On a diffusion pump, one fitting in the boiler wall shows the oil level and connects the fill and drain pipes. Heights are from the boiler's floor, distances from the pump's axis.
- Wall: stainless tube, 400 mm bore, 406 mm outside. The fitting's axis is level and radial, 20 mm up, at the full oil level. Nothing may project into the bore.
- Sight glass: M33 × 1.5, 12 mm of thread, on a sealing washer Ø39 × 2 mm, facing outward.
- Pipes: one from straight above and one from straight below, their axes 219 mm out. Each has a Ø15.7 spigot, 4 mm long, and a Ø20 shoulder.
- The boiler must drain to its floor through this fitting.
- Room: a skirt below has its top edge 8 mm under the floor.
- Silicone oil at about 245 °C, vacuum inside, leak-tight.
- 200 a year.

Draining to the floor decides the bore. The axis is 20 mm up, so a Ø40 bore just reaches floor level. Carrying the glass's 33 mm bore straight through would leave a 3.5 mm sill, and 126,000 mm² × 3.5 mm = 0.44 L of old oil behind it. The Ø40 bore is wider than the thread, so it is opened from behind.

The body is turned from stainless 304, which welds to the wall and to the pipes. It is Ø50, for 5 mm of wall round the bore, and its underside clears the skirt by 3 mm.

The length is 40 mm. From the glass's face come 12 mm of thread, then 1 mm of space, then a Ø16 cross hole for both pipes, centred 21 mm in. The glass therefore cannot cover the hole. The inner end stops at the boiler's bore, clear of the jet stack.

The part in CadQuery (millimetres):

```python
"""Sight boss. Its bore reaches from the boiler's floor to well above the oil.

The origin is the centre of the glass's face, 240 mm from the pump's axis and 20 mm above
the boiler's floor. As fitted, z points level and outward, and x straight down.
"""

import cadquery as cq

SIGHT_D = 50
SIGHT_BORE = 40
SIGHT_L = 40
GLASS_M = 33
GLASS_THREAD = 12
PIPE_SEAT = 16
PIPE_IN = 21
CHAMFER = 0.5


def boss(d, length, hole, depth):
    """A round piece with its tapped face at z = 0, standing below it."""
    return (
        cq.Workplane("XY")
        .circle(d / 2)
        .extrude(-length)
        .faces(">Z")
        .edges()
        .chamfer(CHAMFER)
        .faces(">Z")
        .workplane()
        .hole(hole, depth)
    )


pipe = (
    cq.Workplane("YZ", origin=(0, 0, -PIPE_IN))
    .circle(PIPE_SEAT / 2)
    .extrude(SIGHT_D, both=True)
)

result = (
    boss(SIGHT_D, SIGHT_L, GLASS_M, GLASS_THREAD)
    .faces("<Z")
    .workplane()
    .hole(SIGHT_BORE, SIGHT_L - GLASS_THREAD)
    .cut(pipe)
)
```
